Lower body half of a palm-sized quadcopter; it carries everything inside. Datum: floor z = 0, midway between rotors, nose to −y, mm.
- Upper half: seam z 25.2; 1.2 × 4 screws from below enter its bosses at (±10, ±6.9).
- Motors: 6 × 14 cans at (±16.5, ±16.5), shafts down, front face z 14.4. They need air. Two 0.5 leads run inward from each.
- Leg collars: round the cans, z 20.3 to 25.2, radius 4.45, 110° either side of the outward diagonal.
- Cell: 15 × 7, y −12.2 to 14.8, underside z 16.8, on 1.5 tape.
- Circuit board: underside z 25.8; holes at (±5.6, −14.1), (±5.6, 16.8). Charge socket 7.5 × 2.45 under its tail. The electronics need air, and the board's lamps shine down through the floor.
- Canopy: lugs at z 28.55, y −4.9 to 3.2, x to ±9.3. Its nose fills the front ahead of y −16.4.
- Propeller hubs: top z 12.9, two hands, to be told apart.

Landing puts 3.25 N on each foot, 19 outside its motor. 100,000 a year.

Nearly every neighbour comes down from above, so I make an open tray whose features all draw vertically. At 100,000 a year that suits injection moulding in a two-plate mould. ABS is stiff and takes tapping screws; walls are 1 mm.

Each motor sleeve has six ribs at 5.9 mm for the 6.0 can, and a whole ring under its front face. Two arched windows let air reach the can. A keel 3.5 mm wide under each arm supports the sleeve against the foot's leverage. One or two dimples in it show which propeller belongs there.

The lead groove is 0.96 mm wide, so it grips two 0.5 wires. Posts carry the board: two take screws and two have locating pins. Ribs seat the canopy's lugs and stop them at the rear. The tail opening cradles the charge socket, so a wrenched plug bears on the shell. Screw heads sit in wells at z 24.1, which leaves 2.9 mm of screw for the upper bosses.

The part in CadQuery (millimetres):

```python
"""Lower shell."""

import math
import cadquery as cq

PITCH = 33  # side of the square on which the motors stand
SPLIT = 25.2  # seam of the two shells
WALL = 1
GAP = 0.15  # between the closed shells and the canopy or the motors
DRAFT = 0.7  # of ribs and posts, degrees
LEAN = 1.5  # draft of outer walls, degrees
HULL = [(-21, 9, 35.1, 16.9, 2.2, 2.3), (-19.8, 9.6, 35.7, 16.2, 2.25, 2.35), (-17, 10.3, 36.4, 15.2, 2.35, 2.45), (-13, 10.65, 36.8, 14.4, 2.35, 2.55), (-5, 10.76, 37.1, 14.2, 2.3, 2.55),
        (3, 10.86, 37.45, 14.2, 2.25, 2.55), (11, 10.95, 37.7, 14.2, 2.2, 2.55), (15, 10.75, 37.2, 14.4, 2.2, 2.65), (18, 10.2, 36, 15.5, 2.2, 2.6),
        (21, 8, 33.7, 17.9, 2.2, 2.5), (22.4, 6, 31.7, 19.6, 2.3, 2.6), (23.2, 3.7, 29.4, 21.2, 2.4, 2.8)]
TAIL_Y = HULL[-1][0]
FLANK = [(-17.4, 10.6, 29.4, 22.6, 6, 3), (-15, 11.1, 31.2, 21.8, 6, 3), (-11, 11.3, 31.6, 21.4, 6, 3), (11, 11.3, 31.9, 21.4, 6, 3), (15, 11.15, 31.3, 21.8, 6, 3), (17.5, 10.7, 29.6, 22.6, 6, 3)]
NOSE = [(-22.9, 6.2, 33, 19.8, 2, 2), (-21.9, 7.4, 33.8, 18.8, 2, 2.05), (-21, 8.1, 34.3, 18.1, 2.1, 2.2)]  # the canopy ahead of the shells
CHEEK_Y = -19.3  # front edge of the shells
CHIN = [(CHEEK_Y, SPLIT), (-19, 21.5), (-18.2, 18), (-17, 14.6)]  # the lower shell's front edge: y, z
RAIL_END, RAIL_Z = 3.2, 28.55  # rear end and underside of the canopy's two rails
CANOPY_EDGE = [(11.6, 32.1), (RAIL_END, 32), (RAIL_END, RAIL_Z), (-15.8, RAIL_Z - 0.2), (-16.4, SPLIT), (-16.4, 14)]  # its edge under the rim
ARM = [(9.4, 2.4, 16.2, 29.6), (11, 4.4, 15.3, 28.8), (11.7, 7.3, 14.8, 28.2), (12.7, 9.6, 15, 27.7), (14, 11.4, 15.7, 27.4), (15.6, 12.9, 16.6, 27.3)]  # x, y from, y to, top
ARM_BOTTOM = 24  # underside of the arms
KEEL_W, KEEL_Z = 3.5, 22.8  # rib under each arm, from sleeve to body
TAIL_NOTCH = (5.3, 0.4)  # width, depth of the recess round the switch knob
AIR_SLOT = 1.1  # width of all cooling slots
FLANK_SLOTS, FLANK_SLOT = (0, 2.5), (9, 24)  # let air in under the boards: places along the body; inner end, top
BELLY_SLOTS = [*((x, -13.4, 4.6) for x in (-3.3, -1.1, 1.1, 3.3)), *((x, 17.2, 2.8) for x in (-2.6, 0, 2.6))]  # x, y, length: the rotors draw the air out and the lamps shine through
POD_R = 4.45
POD_BOTTOM = 13.45
COLLAR_Z = 20.3  # lower edge of the leg's collar
COLLAR_ANGLE = 110  # how far it wraps to each side
NOTCH_ANGLE, NOTCH_W, NOTCH_Z = 122, 3.4, 18.3  # an arched cooling window on each side of the sleeve: place, width, top
FIT = 0.1  # play on each side at moulded seats
CAN_PLAY = 0.05  # round the can, between the sleeve's ribs
GROOVE_W, GROOVE_Z, GROOVE_END = 0.96, 24.3, 9.8  # in the lower arm, grips the pair of motor leads: width, floor, distance of its end from the motor
MARK_D, MARK_DEPTH = 0.7, 0.2  # one dimple on a clockwise propeller's hub and under its arm, two on an anticlockwise one's
PODS = [cq.Location((x * PITCH / 2, y * PITCH / 2, 0), (0, 0, 1), math.degrees(math.atan2(y, x))) for x, y in ((-1, -1), (1, -1), (1, 1), (-1, 1))]
MOTOR_D = 6
MOTOR_Z = 14.4  # its front face
LIP_R = 1.95  # inner edge of the lip that the can stands on
MOTOR_PRESS = 0.1  # the sleeve's ribs stand so much under the can's diameter
CELL_T = 7
CELL_W = 15
CELL_L = 25
CELL_R, CELL_ROOM = 1.5, 0.2  # its rounded sides, and the room round them
CELL_Y, CELL_Z = 2.3, 16.8
TAPE = (6, 20, 1.5)
SCREW_L = 4
PILOT_D, CLEAR_D, BOSS_D, WELL_D = 0.95, 1.5, 2.8, 2.5
SHELL_SCREWS = [(x * 10, y * 6.9) for x in (-1, 1) for y in (-1, 1)]
SEAT_Z = 24.1
BOARD_SCREWS = [(5.6, -14.1), (-5.6, 16.8)]
BOARD_PINS = [(-x, y) for x, y in BOARD_SCREWS]
PIN_D = 1
BOARD_T = 0.8
FLIGHT_Z, VIDEO_Z = 25.8, 29.4  # the pouch may swell by 0.8 before its film meets a part under the flight board
FLIGHT_TAB = 8.4
RIB_T, RIB_X = 1, 7.75  # side ribs that guide the cell and carry the canopy
RIBS = (-3.75, -1.25, 1.25, 3.75)  # three seats under each lug, and the stop behind it
USB_W = 7.5
USB_H = 2.45


def slope(degrees):
    return math.tan(math.radians(degrees))


def even(rows, count):
    """Rows at even steps, on curves that pass through the given ones and never overshoot them."""
    steps = [math.hypot(b[0] - a[0], max(abs(v - u) for u, v in zip(a[1:4], b[1:4]))) for a, b in zip(rows, rows[1:])]
    rates = [[(v - u) / h for u, v in zip(a, b)] for a, b, h in zip(rows, rows[1:], steps)]
    slopes = [rates[0], *([2 * p * q / (p + q) if p * q > 0 else 0 for p, q in zip(a, b)] for a, b in zip(rates, rates[1:])), rates[-1]]
    out = []
    for i in range(count):
        s, k = i * sum(steps) / (count - 1), 0
        while k < len(steps) - 1 and s > steps[k]:
            s, k = s - steps[k], k + 1
        t, h = s / steps[k], steps[k]
        out.append(tuple((1 + 2 * t) * (1 - t) ** 2 * a + t * (1 - t) ** 2 * h * p + t * t * (3 - 2 * t) * b + t * t * (t - 1) * h * q
                         for a, b, p, q in zip(rows[k], rows[k + 1], slopes[k], slopes[k + 1])))
    return out


def inset(rows, wall):
    """The rows of a body that lies one wall inside the given one."""
    rows, out = even(rows, 360), []
    for r in rows:
        near = [(q, math.sqrt(wall ** 2 - (q[0] - r[0]) ** 2)) for q in rows if abs(q[0] - r[0]) < wall]
        out.append((r[0], min(q[1] - w for q, w in near), min(q[2] - w for q, w in near), max(q[3] + w for q, w in near), *r[4:]))
    return out


def arch(plane, half, high, full, lean=0):
    """Half a superellipse on the plane's x axis, whose sides lean in for draft."""
    lean = slope(lean) * abs(high)
    turns = [k * math.pi / 400 for k in range(401)]
    rise = [abs(math.sin(t)) ** (2 / full) if 0 < k < 400 else 0 for k, t in enumerate(turns)]
    fine = [cq.Vector((half - lean * r) * math.copysign(abs(math.cos(t)) ** (2 / full), math.cos(t)), high * r, 0) for t, r in zip(turns, rise)]
    run = [0]
    for a, b in zip(fine, fine[1:]):
        run.append(run[-1] + (b - a).Length)
    points = [fine[0]]
    for k in range(1, 14):
        s = run[-1] * k / 14
        i = sum(r <= s for r in run) - 1
        points.append(fine[i] + (fine[i + 1] - fine[i]) * ((s - run[i]) / (run[i + 1] - run[i])))
    points.append(fine[-1])
    ways = [cq.Vector(-lean, way * high, 0).normalized() * (run[-1] / 14) for way in (1, -1)]
    return cq.Edge.makeSpline(points, tangents=ways, parameters=list(range(15)), scale=False).moved(cq.Location(plane))


def closed(edge):
    return cq.Wire.assembleEdges([edge, cq.Edge.makeLine(edge.endPoint(), edge.startPoint())])


def across(y):
    return cq.Plane(origin=(0, y, SPLIT), xDir=(1, 0, 0), normal=(0, -1, 0))


def half_body(rows, count, side, lean=0):
    """What lies above (side 1) or below (-1) the seam of a body that is lofted along y."""
    return cq.Solid.makeLoft([closed(arch(across(r[0]), r[1], r[2 + (side < 0)] - SPLIT, r[4 + (side < 0)], lean)) for r in even(rows, count)])


def beyond(origin, normal):
    """All that lies past a plane across the body."""
    return cq.Workplane(cq.Plane(origin=origin, xDir=(1, 0, 0), normal=normal)).rect(100, 100).extrude(100)


def hull(side, wall=0):
    """One half of the body, or of what lies a wall's thickness inside it. The inner flat at the tail has draft; the outer one is upright."""
    if not wall:
        return cq.Workplane(obj=half_body(HULL, 26, side))
    tail = TAIL_Y - wall * (WALL + TAIL_NOTCH[1]) / WALL
    solid = half_body([r for r in inset(HULL, wall)[::8] if CHEEK_Y - 1 < r[0] <= tail + 0.5], 26, side)
    return cq.Workplane(obj=solid).cut(beyond((0, tail, SPLIT), (0, 1, side * slope(LEAN))))


def arms():
    arm = cq.Solid.makeLoft([closed(arch(cq.Plane(origin=(x, (y0 + y1) / 2, SPLIT), xDir=(0, 1, 0), normal=(1, 0, 0)), (y1 - y0) / 2, ARM_BOTTOM - SPLIT, 5, 2 * LEAN))
                             for x, y0, y1, top in even(ARM, 12)])
    rear = [arm, arm.mirror("YZ")]
    return cq.Workplane().newObject(rear + [a.mirror("XZ") for a in rear])


def sector(radius, start, end):
    """Corners of a fan about the origin, from one angle to the other."""
    return [(0, 0), *((radius * math.cos(a), radius * math.sin(a)) for a in (math.radians(start + (end - start) * k / 4) for k in range(5)))]


def both_sides(solid):
    return cq.Workplane().newObject([solid, solid.mirror("YZ")])


def prism(*sections):
    """A straight-sided body through outlines that are given by their corners."""
    return cq.Solid.makeLoft([cq.Wire.makePolygon([cq.Vector(*c) for c in corners], close=True) for corners in sections], True)


def cones(points, z0, z1, r0, r1):
    """Drafted round posts from z0 up to z1."""
    cone = cq.Solid.makeCone(r0, r1, z1 - z0)
    return cq.Workplane("XY", origin=(0, 0, z0)).pushPoints(points).eachpoint(lambda loc: cone.moved(loc), True)


def rib(x0, x1, y, z0, z1):
    """A drafted rib across the body, RIB_T thick at z1; its inner edge is at x0 at its root, z0."""
    draft = abs(z1 - z0) * slope(DRAFT)
    tip = x0 + math.copysign(draft, x0)
    return prism(*([(x, y - t, z), (x1, y - t, z), (x1, y + t, z), (x, y + t, z)] for x, t, z in ((x0, RIB_T / 2 + draft, z0), (tip, RIB_T / 2, z1))))


def sleeve():
    part = (
        cq.Workplane("XZ")
        .moveTo(2.8, POD_BOTTOM)
        .lineTo(0, POD_BOTTOM)
        .lineTo(0, SPLIT)
        .lineTo(POD_R, SPLIT)
        .lineTo(POD_R - 0.1, 19.5)
        .spline([(4.17, 16.3), (3.85, 14.4), (2.8, POD_BOTTOM)], tangents=[(-slope(1), -1), (-1, -0.3)], includeCurrent=True)
        .close()
        .revolve(360, (0, 0, 0), (0, 1, 0))
    )
    window = notch()
    for way in (-1, 1):
        part = part.cut(window.rotate((0, 0, 0), (0, 0, 1), way * NOTCH_ANGLE))
    return part


def notch():
    """The can shows here. The lip under it stays a whole ring."""
    outlines = []
    for far in (2, 6):
        half = NOTCH_W / 2 * far / POD_R
        corners = [(-half - 0.15, POD_BOTTOM - 1), (half + 0.15, POD_BOTTOM - 1), (half, NOTCH_Z), (-half, NOTCH_Z)]
        outline = cq.Sketch().polygon(corners + corners[:1]).vertices(">Y").fillet(0.75 * half)
        outlines.append(outline.moved(cq.Location((0, 0, far))))
    return (
        cq.Workplane("YZ")
        .placeSketch(*outlines)
        .loft(ruled=True)
        .cut(cones([(0, 0)], POD_BOTTOM - 1, NOTCH_Z + 1, MOTOR_D / 2 - 0.08, MOTOR_D / 2 + 0.02))
    )


def keel(marks):
    """Rib under the arm. Its dimples say which propeller belongs here."""
    plane = cq.Plane(origin=(-3.5, 0, SPLIT), xDir=(0, 1, 0), normal=(1, 0, 0))
    outline = closed(arch(plane, KEEL_W / 2, KEEL_Z - SPLIT, 4, 2 * LEAN))
    dimples = [(-6.2 + (2 * k - marks + 1) * MARK_D, 0) for k in range(marks)]
    return (
        cq.Workplane(obj=cq.Solid.extrudeLinear(outline, [], cq.Vector(-6.2, 0, 0)))
        .cut(cones(dimples, KEEL_Z - 0.1, KEEL_Z + MARK_DEPTH, MARK_D / 2 + 0.03, MARK_D / 2 - 0.05))
    )


def sleeve_room():
    """Press seat of the motor, with a lip to stop on, the room that the leg's collar takes, and the groove for the leads."""
    bore, crest = MOTOR_D / 2 + CAN_PLAY, (MOTOR_D - MOTOR_PRESS) / 2
    part = (
        cq.Workplane("XZ")
        .polyline([(0, POD_BOTTOM), (LIP_R, POD_BOTTOM), (LIP_R + 0.05, MOTOR_Z), (bore - 0.3, MOTOR_Z), (bore, MOTOR_Z + 0.3), (bore + 0.18, SPLIT - 0.3), (bore + 0.4, SPLIT), (0, SPLIT)])
        .close()
        .revolve(360, (0, 0, 0), (0, 1, 0))
    )
    for turn, top in ((15, COLLAR_Z), (-15, COLLAR_Z), (82, COLLAR_Z), (-82, COLLAR_Z), (160, SPLIT - 1), (-160, SPLIT - 1)):  # crush ribs: straight crest, drafted flanks and a lead-in
        rows = ((crest, 0.08 + (top - MOTOR_Z) * slope(DRAFT), MOTOR_Z - 0.1), (crest, 0.08, top - 0.8), (crest + 0.35, 0.08, top - 0.1))
        crush = prism(*([(x, -w, z), (x + 0.5, -w - 0.3, z), (x + 0.5, w + 0.3, z), (x, w, z)] for x, w, z in rows))
        part = part.cut(crush.moved(cq.Location((0, 0, 0), (0, 0, 1), turn)))
    fan = cq.Wire.makePolygon([cq.Vector(x, y, 0) for x, y in sector(5.6, -COLLAR_ANGLE, COLLAR_ANGLE)], close=True)
    wide = fan.offset2D((SPLIT - COLLAR_Z) * slope(DRAFT), "intersection")[0]
    collar = cq.Solid.makeLoft([fan.moved(cq.Location((0, 0, COLLAR_Z))), wide.moved(cq.Location((0, 0, SPLIT)))], True)
    half = [(GROOVE_W / 2 - 0.01, GROOVE_Z), (GROOVE_W / 2, SPLIT - 0.25), (GROOVE_W / 2 + 0.2, SPLIT)]
    groove = cq.Workplane("YZ").polyline(half + [(-y, z) for y, z in half[::-1]]).close().extrude(-GROOVE_END)
    return part.union(collar).union(groove)


def lower_skin():
    part = hull(-1).union(half_body(FLANK, 14, -1, LEAN)).union(arms())
    pipe = sleeve().val()
    part = part.union(cq.Workplane().newObject([pipe.moved(pod) for pod in PODS]))
    part = part.union(cq.Workplane().newObject([keel(1 + k % 2).val().moved(pod) for k, pod in enumerate(PODS)]))
    inner, top = FLANK_SLOT
    for y in FLANK_SLOTS:
        slot = prism(*([(inner - t, y - AIR_SLOT / 2 - t, z), (12, y - AIR_SLOT / 2 - t, z), (12, y + AIR_SLOT / 2 + t, z), (inner - t, y + AIR_SLOT / 2 + t, z)] for t, z in ((0, top), (0.07, 17))))
        part = part.cut(both_sides(slot))
    chin = (  # the canopy's nose comes out here
        cq.Workplane("YZ")
        .spline(CHIN)
        .lineTo(-30, CHIN[-1][1])
        .lineTo(-30, SPLIT + 1)
        .lineTo(CHEEK_Y, SPLIT + 1)
        .close()
        .extrude(11.6, both=True)
    )
    return part.cut(chin)


def lower_rooms():
    """All that is hollow from above."""
    floor = cq.Workplane(origin=(0, 0, CELL_Z - TAPE[2] - 5)).box(30, 60, 5, centered=(True, True, False))  # flat floor for the cell's tape
    pouch = (  # the walls are eased where the pouch comes near them
        cq.Workplane(origin=(0, CELL_Y, CELL_Z + CELL_T / 2))
        .box(CELL_W + 2 * CELL_ROOM, CELL_L + 4 * CELL_ROOM, CELL_T + 2 * CELL_ROOM)
        .edges("|Y")
        .fillet(CELL_R + CELL_ROOM)
    )
    bay = hull(-1, WALL).cut(floor).union(pouch)
    high = SPLIT - FLIGHT_Z + USB_H + FIT
    flare = 2 * high * slope(DRAFT)
    port = (  # cradles the charge socket, so that a wrenched plug bears on the shell
        cq.Workplane(origin=(0, TAIL_Y - 1, SPLIT - high))
        .rect(USB_W + 2 * FIT, 4)
        .workplane(offset=high)
        .rect(USB_W + 2 * FIT + flare, 4 + flare)
        .loft(ruled=True)
    )
    room = sleeve_room().val()
    return [bay, port, *(room.moved(pod) for pod in PODS)]


def lower_fittings():
    """Posts for the flight board, ribs that seat the canopy's lugs, a cradle for its nose, and the walls of the screw wells."""
    root, nose = 14.5, CANOPY_EDGE[-1][0]
    stop = RAIL_END + 0.01
    rails = (
        cq.Workplane("YZ")
        .polyline([CANOPY_EDGE[3], CANOPY_EDGE[2], (stop, RAIL_Z + 0.45), (stop + 0.4, VIDEO_Z + 0.1), (CANOPY_EDGE[3][0], VIDEO_Z + 0.1)])
        .close()
        .extrude(12, both=True)
    )
    seats = both_sides(rib(RIB_X, 11, RIBS[0], root, VIDEO_Z))
    for y in RIBS[1:]:
        seats = seats.union(both_sides(rib(RIB_X, 11, y, root, VIDEO_Z)))
    seats = seats.cut(rails)
    canopy = cq.Workplane(obj=half_body(canopy_rows(), 24, -1)).cut(beyond((0, nose + FIT, root), (0, 1, -slope(DRAFT))))
    cradle = (
        cq.Workplane(origin=(0, 0, root))
        .pushPoints([(x, nose + 0.2) for x, y in BOARD_SCREWS + BOARD_PINS if y < 0])
        .rect(RIB_T + 0.15, 2.6)
        .extrude(6, taper=DRAFT)
        .cut(canopy)
    )
    pads = (  # under the board's tabs
        cq.Workplane(origin=(0, 0, SPLIT - 0.1))
        .pushPoints([(math.copysign(FLIGHT_TAB - 0.1, x), y) for x, y in SHELL_SCREWS])
        .box(0.7, 1.2, FLIGHT_Z - SPLIT + 0.1, centered=(True, True, False))
    )
    return (
        cones(BOARD_SCREWS + BOARD_PINS, root, FLIGHT_Z, BOSS_D / 2 + 0.1, BOSS_D / 2 - 0.02)
        .union(cones(BOARD_PINS, FLIGHT_Z, FLIGHT_Z + BOARD_T + 0.4, PIN_D / 2, PIN_D / 2 - 0.08))
        .union(cones(SHELL_SCREWS, root, SPLIT, WELL_D / 2 + WALL + 0.05, WELL_D / 2 + WALL - 0.08))
        .union(pads)
        .union(seats)
        .union(cradle)
        .intersect(hull(-1, WALL / 3).union(hull(1, WALL + GAP)))
        .cut(cones(BOARD_SCREWS, FLIGHT_Z - (SCREW_L - BOARD_T + 0.6), FLIGHT_Z, PILOT_D / 2 - 0.02, PILOT_D / 2 + 0.02))
        .cut(cones(BOARD_SCREWS, FLIGHT_Z - 0.3, FLIGHT_Z, PILOT_D / 2, CLEAR_D / 2))
    )


def lower_openings():
    """Screw wells and belly slots, formed from below."""
    wells = cones(SHELL_SCREWS, SEAT_Z - 8, SEAT_Z, WELL_D / 2 + 0.1, WELL_D / 2)
    holes = cq.Workplane(origin=(0, 0, SEAT_Z)).pushPoints(SHELL_SCREWS).circle(CLEAR_D / 2).extrude(SPLIT - SEAT_Z)
    flare = 2 * 4 * slope(LEAN)
    slots = [
        cq.Workplane(origin=(x, y, 17.6))
        .slot2D(length, AIR_SLOT, 90)
        .workplane(offset=-4)
        .slot2D(length + flare, AIR_SLOT + flare, 90)
        .loft(ruled=True)
        for x, y, length in BELLY_SLOTS
    ]
    return [wells, holes, *slots]


def canopy_rows():
    return NOSE + [r for r in inset(HULL, WALL + GAP)[::8] if CHEEK_Y - 0.6 < r[0] < CANOPY_EDGE[0][0] + 3]


part = lower_skin()
for room in lower_rooms():
    part = part.cut(room)
part = part.union(lower_fittings())
for opening in lower_openings():
    part = part.cut(opening)

result = part
```
